This ring keeps a small pneumatic piston centred in its 16 mm H8 hard anodised bore and carries the magnet that a position sensor reads. Taking the rod's shoulder as zero, the ring sits on a 3.96 mm stub, and the piston screws against its far face at 10 mm. The magnet is a ring, 12 mm outside, 6 mm inside and 3 mm thick, and lies next to the piston. At the end of the stroke the face at zero lands on a polyurethane cushion, 10 mm outside and 6.5 mm inside; an air port enters the bore 1 mm further in and must stay open. The piston pushes with up to 161 N. With two in each unit, 1,000 are needed a year.

Three jobs share 10 mm of length. The running rim is 15.95 mm across and 3 mm wide, and it alone touches the bore. I make the ring of phosphor bronze, which slides well on a hard anodised wall, and cut rim and 4 mm H7 bore in one chucking so that they are concentric.

Towards the cushion a 12 mm boss, 3.8 mm long, covers the whole cushion but leaves 2 mm free all round. Air from the port can therefore enter while the piston is at its stop. A rim at this end would close the port.

On the other side a 5.8 mm spigot, 3.2 mm long, centres the magnet. It is 0.2 mm longer than the magnet, so the piston clamps on bronze and never on the brittle ring. The 161 N presses on about 10 mm² at the rod's shoulder, or 16 MPa.

CAD program (CadQuery, mm):

```python
"""Piston guide."""

import cadquery as cq

M4 = 4
BORE = 16
BORE_PLAY = 0.05
NOSE_D = 12
GUIDE_L, GUIDE_DISC, MAGNET_SEAT_D, MAGNET_SEAT_L = 10, 3, 5.8, 3.2
GUIDE_BOSS = GUIDE_L - GUIDE_DISC - MAGNET_SEAT_L
BREAK = 0.3  # chamfer on turned edges


def section(points):
    """Half the section of a round piece about z, through (diameter, z) points."""
    return cq.Workplane("XZ").polyline([(d / 2, z) for d, z in points]).close()


disc, top = BORE - BORE_PLAY, GUIDE_BOSS + GUIDE_DISC
guide = section([(M4, 0), (NOSE_D - 2 * BREAK, 0), (NOSE_D, BREAK), (NOSE_D, GUIDE_BOSS), (disc - 2 * BREAK, GUIDE_BOSS), (disc, GUIDE_BOSS + BREAK),
                 (disc, top - BREAK), (disc - 2 * BREAK, top), (MAGNET_SEAT_D, top), (MAGNET_SEAT_D, GUIDE_L), (M4, GUIDE_L)]).revolve(360, (0, 0, 0), (0, 1, 0))

result = guide
```
